We need 4 million clamping screws a year for the wire terminals of a small circuit breaker. The screw's tip stands on a copper plate, which is the datum, and turning it lifts a cage that squeezes the wire against the plate's underside. The cage has an M5 x 0.8 thread 4.0 mm long, which starts 0.4 mm above the plate when open and must rise 6.3 mm. Above is a plastic ceiling at 14.2 mm with a hole of 6.6 mm for the driver; the screw must stay trapped under it when loosened, in a pocket 9.4 mm across. It is tightened to 2 N m with a PZ2 or a flat driver, indoors.

The thread has to reach 0.4 + 4.0 + 6.3 = 10.7 mm above the plate. I make the shank 11.6 mm long, which leaves room for the run-out under the head.

The head is 7.4 mm across, larger than the 6.6 mm hole, so it can't leave the pocket. It is 2.9 mm high with a domed top. The dome enters the hole while the rim stays under the ceiling, and the screw keeps only 0.1 to 0.2 mm of play.

The screw rubs in its thread and on its tip, not under its head. With a friction of 0.15, each newton of force takes 0.8/(2 x 3.14) + 0.15 x 2.24/cos 30° = 0.52 N mm in the thread and 0.15 x 1.33 = 0.20 N mm at the tip. At 2 N m it so presses with about 2000/0.72 = 2800 N. The flat tip is 4 mm wide and puts 220 MPa on the copper, where it may leave a slight print. Its chamfer also starts the thread.

Bolt steel 23MnB4 is cold headed, which forms head and recess without waste, and the thread is rolled. It is then hardened to 28 HRC, so the recess survives the driver, and zinc plated. The head has a PZ2 cross and a 1.2 mm slot across it for a flat blade.

The model, in CadQuery:

```python
"""Terminal screw. z = 0 is the underside of the head; the tip, and so the top of the copper plate, is at z = -SCREW_L."""

import cadquery as cq

SCREW_L = 11.6


def outline(*points):
    """A face through points; a third number rounds that corner."""
    corners = [p[:2] for p in points]
    face = cq.Sketch().polygon(corners + corners[:1])
    for p in points:
        if len(p) == 3:
            corner = cq.selectors.NearestToPointSelector((p[0], p[1], 0))
            face = face.reset().vertices(corner).fillet(p[2])
    return face.reset()


def turned(*profile):
    """A round piece about z, from (r, z) points."""
    return cq.Workplane("XZ").placeSketch(outline(*profile)).revolve(360, (0, 0), (0, 1))


SCREW_HEAD = [(3.7, 0, 0.2), (3.7, 2.3, 0.4), (2.2, 2.85, 4), (1.6, 2.9), (0.7, 0.1), (0, -0.1)]  # with the cone of its recess, for a PZ2 driver
CROSS, TICKS, RECESS_Z, SLOT = (4.7, 1.1), (5.6, 0.45), 0.3, (1.2, 1.5)  # the ticks are as deep as the cross


def recess():
    face = cq.Sketch()
    for turn in (0, 90):
        face = face.rect(*CROSS, angle=turn)
        face = face.rect(*TICKS, angle=turn + 45)
    return face.clean()


screw = turned((0, -SCREW_L), (2, -SCREW_L), (2.5, 0.5 - SCREW_L), (2.5, 0), *SCREW_HEAD)
screw = screw.cut(cq.Workplane("XY", origin=(0, 0, RECESS_Z)).placeSketch(recess()).extrude(3))
screw = screw.cut(cq.Workplane("XY").box(8, SLOT[0], 2).translate((0, 0, SLOT[1] + 1)))

result = screw
```
